A work cell's camera checks its calibration against a bright, flat mark on the robot's arm, and this part is that mark. It lies on top of a 50 mm wide aluminium beam, on two M4 threads 10 mm deep and 32 mm apart along the beam, 17 mm from its rear edge; about midway between them, but 8 mm further forward, is a 15 mm counterbore with a sunk screw head, which the mark should cover. Nothing but its own weight loads it, dust and coolant mist reach it, and one per robot makes 600 a year.

The camera needs an even, light face with clear edges. The plate is 32 × 48 mm with 2 mm corners, stays 1 mm inside the beam's rear edge and just covers the counterbore.

Screw heads standing proud would throw shadows, so they are sunk 4.4 mm, a little more than an M4 head is high. At 7.94 mm thickness, 3.5 mm of metal remain under each head. An M4 × 12 screw then has about 8 mm of thread in the beam.

6061 plate is light and does not rust if the paint is scratched. It is laser-cut, counterbored, tumbled to take off the burr, and painted off-white.

CAD program (CadQuery, mm):

```python
"""Beam plate. Its origin is the middle of its underside, midway between its screws; X points forward, Y along the beam, Z up."""

import cadquery as cq

CLEAR = {3: 3.4, 4: 4.5, 5: 5.5, 6: 6.6, 8: 9, 10: 11, 12: 13.5, 16: 17.5, 20: 22}  # ISO 273
BEAM_PLATE, BEAM_PLATE_T = (32, 48, 2), 7.94

width, height, radius = BEAM_PLATE

plate = (
    cq.Workplane("XY")
    .rect(width, height)
    .extrude(BEAM_PLATE_T)
    .edges("|Z")
    .fillet(radius)
    .faces(">Z")
    .workplane(origin=(0, 0, BEAM_PLATE_T))
    .pushPoints([(0, 16), (0, -16)])
    .cboreHole(CLEAR[4], 8, 4.4)
)

result = plate
```
